When a carry-on case is opened, something must hold the clothes in its lid, up to about 3.5 kg of them, and still let the user reach in. The lid's rim is 362 mm wide and 506 mm high, with corner radii of 72 mm at the top and 44 mm at the bottom. A zip runs all round inside it, and its inner tape lies 12.5 mm below the rim's plane and ends 20 mm in from the rim's outline; four rigid noses of the other shell reach 10 mm into the lid when it shuts, within 6 mm of that outline, and ten cases are made a year.

The load is spread thinly: 34 N round an edge of about 1.5 m is some 22 N per metre of seam, square to the cloth. The pull along the cloth is greater, as it bulges little: where it leaves the seam at 10 degrees, 22 / sin 10° = 127 N per metre, or 0.13 N per mm. Cloth 0.5 mm thick carries that, folds away when unzipped and weighs little.

The outline is the rim's own, set in by 16 mm all round. That makes a sheet of 330 x 474 mm with corners of 56 and 28 mm radius. Its edge overlaps the zip's tape by 4 mm, which is the width for the seam.

The cloth lies on the tape 12 mm below the rim, so the noses of the other shell stop 2 mm short of its plane. Clothes make it bulge further than that, but the noses stay 10 mm outside its edge.

Laser cutting follows the four large corners without a die, which ten pieces a year would not repay.

The part in CadQuery (millimetres):

```python
"""Divider. z = 0 is its face toward the other shell, 12 mm below the rim's plane, and z runs into the lid; y is the height above the floor."""

import cadquery as cq

SHELL_HALF = 181
SHELL_BOTTOM = 46
SHELL_TOP = 552
TOP_R = 72
BOTTOM_R = 44
DIVIDER_IN = 16
DIVIDER_T = 0.5

# The rim's outline, set in all round and laid flat
cloth = (
    cq.Workplane("XY", origin=(0, (SHELL_TOP + SHELL_BOTTOM) / 2, 0))
    .rect(2 * (SHELL_HALF - DIVIDER_IN), SHELL_TOP - SHELL_BOTTOM - 2 * DIVIDER_IN)
    .extrude(DIVIDER_T)
    .edges("|Z").edges(">Y").fillet(TOP_R - DIVIDER_IN)
    .edges("|Z").edges("<Y").fillet(BOTTOM_R - DIVIDER_IN)
)

result = cloth
```
